A micro servo's case has a middle section between two covers. It holds the motor and carries its heat away. Datum: the section's lower face, at the centre of its outline; y runs toward the lead.

- Both covers measure 23 × 12 mm with R1.5 corners, and stand 9.9 mm apart. The section lies flush with them.
- The motor is Ø10, upright at y −5.57, and reaches from below the section up to 8.7. It needs 0.1 mm of adhesive all round and gives off 0.67 W in a long stall.
- A deck plate, 10.76 × 21.76 mm with R1.1 corners, sits with its underside at 7.7 and its edge flush with the upper face. It must not shift.
- Lips on the lower cover rise 0.6 mm inside a 10.6 × 21.6 mm outline.
- The lead's rubber grommet sits in a notch in the lower cover's end wall, and the section's lower face presses on it. Its flange, 6.4 mm wide, rises 0.5 mm into the section from y 9.85 to 10.65.
- A 7 mm square potentiometer with R1 corners hangs at y 6.3, in a pocket 8.8 mm wide from y 1.9 to 7.8.
- Four Ø1.2 screws pass at x ±4.65, y ±10.15.
- 20,000 a year.

Heat decides the material: aluminium 6063 spreads the motor's 0.67 W over the whole outside, where plastic would hold it in. The outline is the same at every height, so at 20,000 a year the section is extruded, sawn to 9.9 mm, milled at both ends and anodised.

The motor's bore is milled to Ø10.2 for the adhesive. That leaves 0.9 mm of wall at the sides and 0.83 mm at the end. Beyond the motor the walls are 1.25 mm, and R3.2 inside corners leave metal round the screw holes while clearing the potentiometer.

A rebate of 10.8 × 21.8 mm, 2.2 mm deep, takes the deck with 0.02 mm a side, a push fit. The same outline, cut 0.8 mm deep from below, clears the cover's lips and the grommet's flange. The screw holes are Ø1.4. Eight flutes, 0.2 mm deep, run down the outside and come free with the extrusion.

The model, in build123d:

```python
"""Middle shell. z = 0 lies 6.1 mm below the datum, the section's lower face."""

import math
from typing import NamedTuple
from build123d import *

MODULE, PRESSURE_ANGLE = 0.3, 20


class Teeth(NamedTuple):
    """Involute spur teeth. Shift and topping are in modules; topping keeps a land on a small pinion's tips."""

    count: int
    shift: float
    topping: float = 0
    backlash: float = 0.01  # taken off each tooth

    @property
    def pitch_r(self):
        return MODULE * self.count / 2

    @property
    def tip_r(self):
        return self.pitch_r + MODULE * (1 + self.shift - self.topping)

    @property
    def root_r(self):
        return self.pitch_r + MODULE * (self.shift - 1.25)


CASE_L = 23
CASE_W = 12
CORNER_R = 1.5
SHELL_Z0, SHELL_Z1 = 6.1, 16
SCREW_INSET = 1.35
SCREW_X, SCREW_Y = CASE_W / 2 - SCREW_INSET, CASE_L / 2 - SCREW_INSET
SCREWS = [(sx * SCREW_X, sy * SCREW_Y) for sy in (-1, 1) for sx in (-1, 1)]
SCREW_HOLE_D = 1.4
FLUTE_W, FLUTE_DEPTH, FLUTE_X, FLUTE_Y = 1, 0.2, 2.7, 8.55
SHELL_WALL, SHELL_ROOM_R = 1.25, 3.2
RIM, REBATE_R, FOOT_REBATE = 0.6, 1.1, 0.8
MOTOR_PINION, PINION = Teeth(7, 0.5, 0.15), Teeth(8, 0.5, 0.15)
FIRST_WHEEL = Teeth(16, 0, backlash=0.04)
FOURTH_WHEEL, OUTPUT_GEAR = Teeth(22, -0.35, backlash=0.02), Teeth(29, -0.6, 0.05, backlash=0.015)


def involute(angle):
    return math.tan(angle) - angle


def centre_distance(wheel, pinion):
    """Of two gears with shifted teeth."""
    angle = working = math.radians(PRESSURE_ANGLE)
    wanted = involute(angle) + 2 * math.tan(angle) * (wheel.shift + pinion.shift) / (wheel.count + pinion.count)
    for _ in range(6):
        working -= (involute(working) - wanted) / math.tan(working) ** 2
    return (wheel.pitch_r + pinion.pitch_r) * math.cos(angle) / math.cos(working)


def next_axis(axis, wheel, pinion, x):
    """The axis at x, toward the motor's end (-y), on which the pinion meshes with the wheel."""
    return x, axis[1] - math.sqrt(centre_distance(wheel, pinion) ** 2 - (x - axis[0]) ** 2)


OUTPUT_INSET = 5.2
LONG_PIN_X = 1.7
MIDDLE_PIN_X = -1.4
OUTPUT_AXIS = (0, CASE_L / 2 - OUTPUT_INSET)
LONG_PIN = next_axis(OUTPUT_AXIS, OUTPUT_GEAR, PINION, LONG_PIN_X)
MIDDLE_PIN = next_axis(LONG_PIN, FOURTH_WHEEL, PINION, MIDDLE_PIN_X)
MOTOR_AXIS = next_axis(MIDDLE_PIN, FIRST_WHEEL, MOTOR_PINION, 0)
MOTOR_D = 10
BOND = 0.1  # a side, for the adhesive round motor and potentiometer
CRADLE_D = MOTOR_D + 2 * BOND
DECK_Z = 13.8


def case_outline(inset=0, radius=CORNER_R):
    with BuildSketch(mode=Mode.PRIVATE) as outline:
        RectangleRounded(CASE_W - 2 * inset, CASE_L - 2 * inset, radius)
    return outline.sketch


def shell_section():
    """The extruded section: fluted outside, round at the motor's end inside."""
    flute_r = (FLUTE_W**2 / 4 + FLUTE_DEPTH**2) / (2 * FLUTE_DEPTH)
    out = flute_r - FLUTE_DEPTH
    half = CASE_W / 2 - SHELL_WALL
    with BuildSketch(mode=Mode.PRIVATE) as section:
        add(case_outline())
        with GridLocations(CASE_W + 2 * out, 2 * FLUTE_Y, 2, 2):
            Circle(flute_r, mode=Mode.SUBTRACT)
        with GridLocations(2 * FLUTE_X, CASE_L + 2 * out, 2, 2):
            Circle(flute_r, mode=Mode.SUBTRACT)
        with BuildSketch(mode=Mode.SUBTRACT) as room:
            with Locations(MOTOR_AXIS):
                Rectangle(2 * half, CASE_L / 2 - SHELL_WALL - MOTOR_AXIS[1], align=(Align.CENTER, Align.MIN))
            fillet(room.vertices().group_by(Axis.Y)[-1], SHELL_ROOM_R)
            with Locations(MOTOR_AXIS):
                Circle(half)
    return section.sketch


with BuildPart() as shell:
    with BuildSketch(Plane.XY.offset(SHELL_Z0)):
        add(shell_section())
    extrude(amount=SHELL_Z1 - SHELL_Z0)
    # Rebates for the deck above and the bottom cover's lips below
    for z, depth in ((DECK_Z, SHELL_Z1 - DECK_Z), (SHELL_Z0, FOOT_REBATE)):
        with BuildSketch(Plane.XY.offset(z)):
            add(case_outline(RIM, REBATE_R))
        extrude(amount=depth, mode=Mode.SUBTRACT)
    with Locations((*MOTOR_AXIS, SHELL_Z1)):
        Hole(CRADLE_D / 2)
    with Locations(*((*screw, SHELL_Z1) for screw in SCREWS)):
        Hole(SCREW_HOLE_D / 2)

result = shell.part
```
